- Purpose: hinge for a floating brake caliper, which must rock slightly and come off for new pads.
- Datum: outer face of the first lug. Two welded lugs, each 8 mm thick with a 16 mm reamed hole, stand 56 mm apart, so the far outer face is at 72 mm. Welding may shift it by up to 2 mm.
- The caliper between them is 54 mm wide with a 16 mm reamed bore.
- Shim washers, 16 × 22 mm, fill what is left outside the second lug. A DIN 6799 clip of size 12 closes the end.
- Load: braking drags the caliper sideways with 1,920 N, 138 mm from the pin, which is a couple of 265 N·m across the lugs.
- Fitted and removed from one side. Indoors.
- 120 a year.

A headed pin with one clip can be drawn from one side without disturbing the lugs. It is turned from C45 bar in one setting and zinc plated.

The shank is 15.95 mm, so it slides through three reamed 16 mm bores with room for the plating. The couple loads each lug with 265 / 0.064 = 4.1 kN, and the shank's 200 mm² sees about 21 MPa in shear.

The head is 22 mm across and 4 mm thick. From under it to the clip groove there are 74.2 mm: 72 for the fork, 2 for a nominal shim and 0.2 of play. A fork welded 2 mm wide still closes with a thin shim, and a narrow one with a thicker stack. The groove is 12 mm across and 1.35 mm wide for the 1.3 mm clip. A small taper on the tip finds the far lug.

CAD program (build123d, mm):

```python
"""Caliper pin."""

from functools import cache
from build123d import *

PIN_SHIM = 2  # shims under each clip take up a welded fork that is that much wider or narrower than drawn
CHEEK_T = 8
CALIPER_W = 54
CALIPER_SPAN = CALIPER_W + 2
PIN_D = 16
CRANK_GAP = 34
CRANK_T = 6


def outline(*points, plane=Plane.XY):
    """A closed sketch through (x, y) or (x, y, corner radius)."""
    area = sum(a[0] * b[1] - b[0] * a[1] for a, b in zip(points, points[1:] + points[:1]))
    with BuildSketch(plane) as sketch:
        Polygon(*[p[:2] for p in points[:: 1 if area > 0 else -1]], align=None)
        for p in points:
            if len(p) > 2:
                fillet(sketch.vertices().sort_by_distance((*p[:2], 0))[0], p[2])
    return sketch.sketch


def half_section(*points):
    """The sketch of a round piece, as (radius, z)."""
    return outline(*points, plane=Plane.XZ)


TILT_FORK, CALIPER_FORK = CRANK_GAP + 2 * CRANK_T, CALIPER_SPAN + 2 * CHEEK_T
TILT_GRIP, CALIPER_GRIP = (fork + PIN_SHIM + 0.2 for fork in (TILT_FORK, CALIPER_FORK))


@cache
def make_pin(grip):
    r = PIN_D / 2 - 0.025
    with BuildPart() as pin:  # groove for a DIN 6799 clip
        revolve(half_section((0, -4), (10.5, -4), (11, -3.5), (11, 0), (r, 0), (r, grip), (6, grip), (6, grip + 1.35), (r, grip + 1.35), (r, grip + 3.7), (r - 0.8, grip + 4.5), (0, grip + 4.5)))
    return pin.part


result = make_pin(CALIPER_GRIP)
```
